This piece closes the rear of a small servo motor, holds the rear bearing and carries the brake. With z = 0 on the housing's rear face and z pointing rearward, the housing is an octagon 132 mm across the flats at 0° and 90° and 148 mm across those at 45°, with a 115 mm bore. It has M5 threads at 45° on a 66 mm radius for long cover screws, and at 33° on 68 mm for this piece, four of each. The 17 × 35 × 10 bearing starts at z = −5 with a 1.7 mm spring washer behind it. The brake (10 N m, 84 mm across, 25 mm pilot, three M5 screws on a 36 mm radius, one of them at 90°) sits at z = 14, where a cover with a 116 mm cavity also seals. Posts of 24 × 10 mm at 90° and 10 mm across at 18° pass through on a 49 mm radius, and two M4 earth screws are needed. The rotor's air gap is 0.8 mm; 400 a year.

Bearing seat and brake pilot must share one axis, so I cut both in one solid piece. It is milled from 6061-T6, which takes threads well and needs no pattern at 400 a year.

The plate is 14 mm thick with a 5 mm spigot of 114.8 mm. At worst it sits 0.1 mm off centre, an eighth of the air gap. The bearing pocket is 11.7 mm deep, for bearing and spring washer. The 25 mm hole behind it centres the brake.

Three M5 threads go right through. Each takes 10 / (3 × 0.036) = 93 N from the brake. The four screws that hold the shield lie under the cover's rim, so their heads sink into 6 mm counterbores.

An O-ring groove 1.5 mm deep runs from 119 to 124 mm, between the cavity and those heads. It seals the cover only: with no seal of its own, the joint with the housing would let in damp, which reaches the cavity through the post openings. So I close that joint with anaerobic flange sealant. An unbroken bead goes on the housing's rear face on a circle of 121 mm, midway between the bore and the screw holes, before this piece is screwed down. Outside the bead both faces stay bare, since the housing is earthed through them. The post openings have 1 mm of room all round. The outline is 1 mm smaller than the housing on every side.

The model, in FreeCAD:

```python
"""Wrist motor shield. Here z = 0 is the face of the motor's front flange, so the housing's rear face lies at z = 94."""

import math
import FreeCAD as App
import Part
from FreeCAD import Vector

LEAD_IN = 1
COARSE = {3: 0.5, 4: 0.7, 5: 0.8, 6: 1, 8: 1.25, 10: 1.5, 12: 1.75, 16: 2, 20: 2.5, 24: 3}
CLEAR = {3: 3.4, 4: 4.5, 5: 5.5, 6: 6.6, 8: 9, 10: 11, 12: 13.5, 16: 17.5, 20: 22, 24: 26}
flats, corners = 132, 148
body_l, shield_t, length = 94, 14, 196
stator = 115
rear = (17, 35, 10)
brake, brake_r = 84, 36
tie, tie_r = 5, 66
room, lead_r, post = 116, 49, 24
wave = (29, 34.6, 1.7)
SHIELD_SPIGOT = 5
THERMISTOR_ANGLE = 18
SHIELD_PLAY = 0.2
SHIELD_GRIP = 8
SHIELD_GROOVE = (2.5, 1.5)
EARTH_ANGLES = (-125, -15)
DOWN = Vector(0, 0, -1)


def polar(radius, angle, z=0):
    a = math.radians(angle)
    return Vector(radius * math.cos(a), radius * math.sin(a), z)


def bolt_circle(radius, count, start=0, z=0):
    return [polar(radius, start + 360 * k / count, z) for k in range(count)]


def outline(circles, inset=0, z=0):
    """The face inside a belt laid round the circles."""
    rims = [(Vector(x, y, z), r - inset) for x, y, r in circles]
    normals = [math.atan2((q - p).y, (q - p).x) - math.acos((r - s) / (q - p).Length)
               for (p, r), (q, s) in zip(rims, rims[1:] + rims[:1])]

    def on(rim, a):
        return rim[0] + Vector(math.cos(a), math.sin(a), 0) * rim[1]

    edges = []
    for k, rim in enumerate(rims):
        a, b = normals[k - 1], normals[k]
        sweep = (b - a) % math.tau
        edges.append(Part.Arc(on(rim, a), on(rim, a + sweep / 2), on(rim, b)).toShape())
        edges.append(Part.makeLine(on(rim, b), on(rims[(k + 1) % len(rims)], b)))
    return Part.Face(Part.Wire(edges))


def ring(inside, outside, z0, z1):
    outer = Part.makeCylinder(outside / 2, z1 - z0, Vector(0, 0, z0))
    return outer.cut(Part.makeCylinder(inside / 2, z1 - z0, Vector(0, 0, z0)))


def tapped(d, depth, at):
    """A blind thread down from the point, with the tap drill's run-on below it."""
    pitch = COARSE[d]
    core, floor = round(d - pitch, 1) / 2, depth + 2 * pitch
    thread = Part.makeCylinder(d / 2, depth, at, DOWN)
    drill = Part.makeCylinder(core, floor, at, DOWN)
    tip = Part.makeCone(core, 0, core * math.tan(math.radians(20)), at + DOWN * floor, DOWN)
    return thread.multiFuse([drill, tip]).removeSplitter()


def motor_outline():
    """The rounded octagon of housing, shield and cover."""
    r = flats / 10
    a = flats / 2 - r
    b = math.sqrt(2) * (corners / 2 - r) - a
    return [(*at, r) for at in ((a, b), (b, a), (-b, a), (-a, b), (-a, -b), (-b, -a), (b, -a), (a, -b))]


brake_z = body_l + shield_t
spigot_z = body_l - SHIELD_SPIGOT

# a bead of flange sealant closes the joint at its front face
shield = outline(motor_outline(), 1, body_l).extrude(Vector(0, 0, shield_t))
spigot = Part.makeCylinder((stator - SHIELD_PLAY) / 2, SHIELD_SPIGOT + 1, Vector(0, 0, spigot_z))
spigot = spigot.makeChamfer(LEAD_IN, [e for e in spigot.Edges if e.BoundBox.ZMax < spigot_z + 0.1])
shield = shield.fuse(spigot).removeSplitter()

# bearing seat with its lead-in, and the shaft's way through
seat = Vector(0, 0, spigot_z)
shield = shield.cut(Part.makeCylinder(rear[1] / 2, rear[2] + wave[2], seat))
shield = shield.cut(Part.makeCone(rear[1] / 2 + LEAD_IN, rear[1] / 2, LEAD_IN, seat))
shield = shield.cut(Part.makeCylinder((rear[1] - 10) / 2, 30, seat))

shield = shield.cut(ring(room + 3, room + 3 + 2 * SHIELD_GROOVE[0], brake_z - SHIELD_GROOVE[1], brake_z))

# They hold the shield, and with it the brake, while the cover is off.
for at in bolt_circle(tie_r + 2, 4, 33, brake_z):
    shield = shield.cut(Part.makeCylinder(CLEAR[5] / 2, length, at, DOWN))
    shield = shield.cut(Part.makeCylinder(9.5 / 2, shield_t - SHIELD_GRIP, at, DOWN))

# For the power cable's earth core and for its screen.
for angle in EARTH_ANGLES:
    shield = shield.cut(tapped(4, 8, polar((brake + room) / 4, angle, brake_z)))

for at in bolt_circle(tie_r, 4, 45):
    shield = shield.cut(Part.makeCylinder(CLEAR[tie] / 2, length, at))
for at in bolt_circle(brake_r, 3, 90):
    shield = shield.cut(Part.makeCylinder(5 / 2, length, at))
thermistor_post = polar(lead_r, THERMISTOR_ANGLE)
shield = shield.cut(Part.makeCylinder(12 / 2, length, thermistor_post))

x = (post + 2 - 12) / 2
slot = outline([(-x, lead_r, 12 / 2), (x, lead_r, 12 / 2)])
shield = shield.cut(slot.extrude(Vector(0, 0, length)))

result = shield.removeSplitter()
Part.show(result)
```
